- Takes 8 W from a drone's camera module, inside a small vented ball with a fan.
- Datum: centre of the camera frame's rear face; x right, z up, depth measured rearward.
- Heat source: a 14 x 14 mm spreader in the middle, through a soft pad that is 0.8 mm thick when pressed (3 W/mK).
- Fan: 25 x 25 x 6 mm, behind this part, blowing forward onto it. It must end within 15 mm depth.
- Air: enters the ball by five slits of 19 x 2 mm behind the fan, and leaves by ten of 2.4 x 5.2 mm beside the lens.
- Two M2 screws at (x, z) = (-10, 10) and (10, -10) run from the fan through to the module.
- Room: x from -20 to 17, z within ±14. A motor's rim begins at x = 17.5.
- Target: spreader less than 60 K above the outside air.
- Every gram counts, though weight here helps to balance the lens.
- 100,000 a year.

Eight watts in this space needs fins under the fan. An extruded 6063 section gives them cheaply: it's sawn to length, and only two holes are drilled.

The base is 1.5 mm thick. Seven fins, 1 mm thick and 6 mm high, stand at a pitch of 4 mm, which makes 25 mm, the fan's own width. The gaps are 3 mm wide, and the screws at z = ±10 fall into gaps, so no fin has to be cut away for them. With the fan the stack is 7.5 + 6 = 13.5 mm deep.

The fins run sideways for 34 mm, from x = -19 to 15, longer than the fan, so the air turns and leaves at both ends. The right end stops 2.5 mm short of the motor.

I estimate 4 K/W under the fan, 32 K. The pad adds 8 × 0.0008 / (3 × 0.000196) = 11 K. With warmed air in the ball I expect about 50 K, still to be tested. The sink weighs about 7 g.

The model, in CadQuery:

```python
"""Heat sink. Under the fan it takes the camera's 8 W at about 4 K/W, which keeps the spreader near 75 C on a day of 25 C.
The origin is the ball's centre, 13.5 mm ahead of the camera frame's rear face; x points right, y forward, z up."""

import cadquery as cq

WEB_Y = (-13.5, -11)
MODULE_SCREWS = [(-10, 10), (10, -10)]
SINK_X = (-19, 15)
SINK_BASE = 1.5
FIN = (1, 6)
FIN_PITCH = 4
FINS = 7

FIN_ROOT = WEB_Y[0] - SINK_BASE
FIN_TIP = FIN_ROOT - FIN[1]


def sink_section():
    """y, z of the extrusion."""
    flanks = [FIN_PITCH * (k - (FINS - 1) / 2) + side * FIN[0] / 2 for k in range(FINS) for side in (-1, 1)]
    comb = [corner for low, high in zip(flanks[::2], flanks[1::2]) for corner in ((FIN_ROOT, low), (FIN_TIP, low), (FIN_TIP, high), (FIN_ROOT, high))]
    return [(WEB_Y[0], flanks[0]), *comb[1:-1], (WEB_Y[0], flanks[-1])]


sink = (
    cq.Workplane("YZ", origin=(SINK_X[0], 0, 0))
    .polyline(sink_section())
    .close()
    .extrude(SINK_X[1] - SINK_X[0])
)
screw_holes = (
    cq.Workplane("XZ", origin=(0, WEB_Y[0] + 1, 0))
    .pushPoints(MODULE_SCREWS)
    .circle(2.4 / 2)
    .extrude(SINK_BASE + 2)
)

result = sink.cut(screw_holes)
```
